- The pin joins two nylon parts of a small crawling robot in a free-turning hinge. It must stay fixed in one and turn in the other.
- Stack along the axis, from z = 0: an arm's eye, 2 mm thick, reamed to 2.47 mm; 0.3 mm of end play; a barrel from z 2.3 to 8.9, reamed to 2.53 mm.
- Washers 0.9 mm thick, with 1.2 mm holes, close both ends, each under an M1 nut 0.8 mm thick. Tightening the nuts must not take up the end play.
- Load: a tilting moment of 5.6 N·mm. The hinge swings through about 64 degrees, slowly.
- Damp surroundings, water only.
- Twenty pins a year.

The nuts have to be tight while the hinge stays free. So the journal is 8.9 mm long, the same as eye, play and barrel together, and the washers clamp on its shoulders instead of on the nylon.

The two bores set the diameter. A 2.5 mm journal is a 0.03 mm press in the eye and runs with 0.03 mm clearance in the barrel. Such small differences call for grinding after turning. Strength has ample margin: 5.6 N·mm on a 2.5 mm round gives about 4 MPa.

Stainless 303 turns cleanly at this size and stands water. A 1 mm stud at each end takes the M1 thread. The shorter stud, 1.9 mm, covers washer and nut with 0.2 mm over; the other is 2.8 mm. Chamfers of 0.2 mm lead the journal into the eye.

The model, in build123d:

```python
"""Pivot pin. Journal from z = 0, as long as eye, play and barrel together; the nuts tighten the washers on its shoulders."""

from build123d import *

LEAD_IN = 0.2  # chamfer at the ends of journal and studs
STOP_GAP = 0.1
ON_BASE = (Align.CENTER, Align.CENTER, Align.MIN)
MOTOR_LENGTH = 6
PLATE_THICK = 1.8
GUIDE_BOSS = 1.2
HEAD_Z = PLATE_THICK + GUIDE_BOSS + STOP_GAP
HEAD_TOP = HEAD_Z + MOTOR_LENGTH
PIN_D = 2.5
THRUST_DEPTH = 0.2
JOURNAL = HEAD_TOP - THRUST_DEPTH
STUD_D = 1
STUDS = (2.8, 1.9)

with BuildPart() as pin:
    Cylinder(PIN_D / 2, JOURNAL, align=ON_BASE)
    chamfer(pin.edges().filter_by(GeomType.CIRCLE), LEAD_IN)
    with Locations((0, 0, -STUDS[0])):
        Cylinder(STUD_D / 2, JOURNAL + sum(STUDS), align=ON_BASE)
    ends = pin.edges().group_by(Axis.Z)
    chamfer(ends[0] + ends[-1], LEAD_IN)

result = pin.part
```
